On top of the toy robot's white head goes a coloured crest, the highest point of the figure. A child must not be able to pull it off.

Take the neck axis as x = y = 0, with y to the back and z as height above the floor. The crown under the crest is a sphere of 28.6 mm radius centred at z 267.4. It has two vertical holes of 3.06 mm at x ±5.5, y −4, straight from z 292 to 294.7 and wider above. The figure should stand 300 mm tall, and may not exceed 305.

Children will grip the crest to turn the head, with up to 0.34 N m about the neck axis. We need 100,000 a year, for indoor use.

Colour sets this piece apart from the head, so it is moulded on its own, in blue ABS. It is cemented to the crown, which leaves no screw in sight.

A plate about 27 mm wide and 24 mm long follows the crown at 0.3 mm, which is room for cement. It is 1.4 mm thick. A stepped fin rises from it to z 300.3. The fin is about 6 mm wide where it leaves the plate, and solid it would sink as it cools. A pocket under its highest part alone, 5.5 mm long, would leave it solid ahead and behind, up to 4.5 mm from the plate's underside to the fin's top, and it would sink there. So the pocket runs from y −12 to 1, and its roof follows the fin's steps. That leaves walls of about 1.9 mm at the sides, the top and both ends.

Two 3 mm pegs enter the holes with 0.06 mm of play and locate the crest while the cement sets. They stand 11 mm apart, so a twist of 0.34 N m puts 31 N on each, or 4.4 MPa in shear, even if the cement did nothing. Bending is harder on them: with the push at the middle of the peg's straight part, 1.9 mm below the plate, it makes about 22 MPa at the peg's root, still well under the 40 MPa or so at which ABS yields. Pegs, pocket and fin all lie along z, so the mould opens without a slide.

The model, in build123d:

```python
"""Crest."""

import math
from functools import reduce
from build123d import *

DRAFT = 1.5
PEG_D = 3
PEG_GRIP_L = 2.8
HELMET_ROWS = [(244, -13, 13, -14, 15, 2), (248, -19.5, 19.5, -19.5, 21.5, 2.1), (254, -23.5, 23.5, -23.5, 25, 2.2), (262, -25.5, 25.5, -25.5, 26.5, 2.2), (270, -26, 26, -26, 27, 2.1), (296, -26, 26, -26, 27, 2)]
CROWN_CURVE = 28.6
CREST_PLAN = [(0, 4), (9, 4, 8), (14, -1, 3), (12.5, -7, 5), (9.3, -9, 2), (8, -17, 8), (4, -20, 5), (0, -20)]
CREST_T, CREST_FIN_W = 1.4, 7
CREST_FIN = [(3, 292), (3, 298.3, 1), (-3, 300.3, 4), (-8, 300.3, 1), (-9, 299), (-10.5, 298.8), (-11.3, 297.3), (-12.8, 297), (-14.5, 293.3), (-14.5, 288)]
CREST_POCKET = [(1.3, 289), (1, 297), (-3.4, 298.4), (-7, 298.4), (-7.1, 297), (-9.3, 297), (-9.4, 295.3), (-11.5, 295.3), (-14.3, 289)]  # follows the fin about 1.9 inside, so that it doesn't sink
CREST_PEGS, CREST_PEG_TIP = [(-5.5, -4), (5.5, -4)], 292


def outline(points, z=0, inset=0):
    """A closed outline through (x, y) or (x, y, corner radius), moved in by inset."""
    spots = [Vector(p[0], p[1], z) for p in points]
    hand = math.copysign(1, sum(a.X * b.Y - b.X * a.Y for a, b in zip(spots, spots[1:] + spots[:1])))
    corners = []
    for k, (spot, point) in enumerate(zip(spots, points)):
        before, after = spot - spots[k - 1], spots[(k + 1) % len(spots)] - spot
        a, b = before.normalized(), after.normalized()
        turn = math.atan2(a.cross(b).Z, a.dot(b))
        middle = Vector(0, 0, 1).cross((a + b).normalized())
        spot = spot + middle * (hand * inset / math.cos(turn / 2))
        if len(point) < 3 or abs(turn) < 1e-3:
            corners.append([spot])
            continue
        lead = abs(math.tan(turn / 2))
        radius = max(min(point[2], 0.47 * min(before.length, after.length) / lead) - inset * hand * math.copysign(1, turn), 0.1)
        corners.append([spot - a * radius * lead, spot + middle * math.copysign(radius / math.cos(turn / 2) - radius, turn), spot + b * radius * lead])
    edges = []
    for corner, following in zip(corners, corners[1:] + corners[:1]):
        edges += [Edge.make_three_point_arc(*corner)] if len(corner) == 3 else []
        edges.append(Edge.make_line(corner[-1], following[0]))
    return Wire(edges)


def symmetric(half):
    """The whole outline of which half runs from the Y axis back to it."""
    level = lambda a, b: [] if abs(a[1] - b[1]) < 0.01 else [(*a[:2], 200) if len(b) > 2 else a]
    return [*level(half[0], half[1]), *half[1:-1], *level(half[-1], half[-2]), *[(-p[0], *p[1:]) for p in half[-2:0:-1]]]


def rectangle(x0, x1, y0, y1, *radius):
    return [(x0, y0, *radius), (x1, y0, *radius), (x1, y1, *radius), (x0, y1, *radius)]


def prism(points, z0, z1, draft=0, inset=0):
    """An outline drawn from z0 to z1, narrowing by the draft angle."""
    if not draft:
        return Solid.extrude(Face(outline(points, z0, inset)), (0, 0, z1 - z0))
    return Solid.make_loft([outline(points, z0, inset), outline(points, z1, inset + abs(z1 - z0) * math.tan(math.radians(draft)))], ruled=True)


def block(x0, x1, y0, y1, z0, z1, draft=0):
    return prism(rectangle(x0, x1, y0, y1), z0, z1, draft)


def turned(points, at=(0, 0, 0), axis=(0, 0, 1), x_dir=(0.6, 0.8, 0)):
    """A body of revolution from its profile (radius, height)."""
    return Plane(at, x_dir=x_dir, z_dir=axis) * Solid.revolve(Plane.XZ * Face(outline(points)), 360, Axis.Z)


def fused(solids):
    return reduce(lambda whole, solid: whole.fuse(solid), solids)


def room(hollows, standing=()):
    """What is taken out of a shell: its hollows, less the ribs and bosses that stand in them."""
    return fused(hollows).cut(*standing) if standing else fused(hollows)


def peg(at, tip, d=PEG_D):
    """A peg that points down Z: a lead-in, a straight seat, and a drafted root."""
    return turned([(0, 0), (d / 2 - 0.3, 0), (d / 2, 0.4), (d / 2, PEG_GRIP_L), (d / 2 + 0.2, PEG_GRIP_L + 16), (0, PEG_GRIP_L + 16)], (*at, tip))


def helmet_dome(wall):
    """The helmet's crown, upright, for the crest to sit on."""
    return Pos(0, 0, HELMET_ROWS[-1][0] - CROWN_CURVE) * Rot(0, 90, 0) * Solid.make_sphere(CROWN_CURVE - wall)


fin = Plane.YZ * prism(CREST_FIN, -10, 10) & block(-CREST_FIN_W / 2, CREST_FIN_W / 2, -20, 10, 292, 305, 5)
pocket = Plane.YZ * prism(CREST_POCKET, -10, 10) & block(-1.6, 1.6, -20, 10, 290, 305, 3)
with BuildPart() as crest:
    add(helmet_dome(-CREST_T - 0.3) & prism(symmetric(CREST_PLAN), 284, 305, DRAFT))
    add(fin)
    add(room([helmet_dome(-0.3), pocket], [peg(at, CREST_PEG_TIP) for at in CREST_PEGS]), mode=Mode.SUBTRACT)

result = crest.part
```
